Where a steering shaft passes the bulkhead, a rubber lip needs a smooth round track to run on, 37 mm across and at least 4 mm wide. The track sits on a nylon sleeve 29 mm across, in a groove 28 mm across and 6.3 mm wide, and has to be pushed there over the sleeve's end. Splash comes from one side only. The lip presses lightly, the shaft turns a few times each way, and the temperature runs from -30 to 80 °C. Plan for 200,000 a year.

Acetal gives the lip a smooth track that cannot rust, and it is springy enough to snap into place.

- The bore is 28.3 mm. It stretches 2.5% over the 29 mm sleeve and drops into the groove with 0.15 mm a side to spare. So the ring can also turn on the sleeve if the lip sticks to it.
- It is 6 mm wide, which leaves 0.3 mm of end play in the groove and more than the lip's 4 mm of track.
- Solid, the ring would be over 4 mm thick and would sink in moulding, which spoils the roundness. It is therefore cored from one face, leaving two walls and a floor of about 1.5 mm with slight draft.
- The closed face goes toward the splash, so the hollow does not fill with water.
- The track's edge on the closed side is rounded to 0.5 mm, so that it does not cut the lip.

The model, in FreeCAD:

```python
"""Bearing ring."""

import FreeCAD as App
import Part
from FreeCAD import Vector

RING_W = 6
RING_D = 37
GROOVE_D = 28
RING_PLAY = 0.3
RING_WALL = 1.5


def turned(profile, rounds=()):
    """An (x, radius) profile revolved about x; rounds are (corner's number, radius)."""
    points = [Vector(x, y, 0) for x, y in profile]
    section = Part.Face(Part.makePolygon([*points, points[0]]))
    solid = section.revolve(Vector(0, 0, 0), Vector(1, 0, 0), 360)
    for corner, radius in rounds:
        edges = [
            e for e in solid.Edges
            if len(e.Vertexes) == 1 and e.Vertexes[0].Point.distanceToPoint(points[corner]) < 1e-4
        ]
        solid = solid.makeFillet(radius, edges)
    return solid


bore, r, floor = (GROOVE_D + RING_PLAY) / 2, RING_D / 2, RING_W - RING_WALL
coring = [(0, bore + RING_WALL), (floor, bore + RING_WALL + 0.1), (floor, r - RING_WALL - 0.1), (0, r - RING_WALL)]

result = turned([(0, bore), *coring, (0, r), (RING_W, r), (RING_W, bore)], [(2, 0.5), (3, 0.5), (6, 0.5)])
Part.show(result)
```
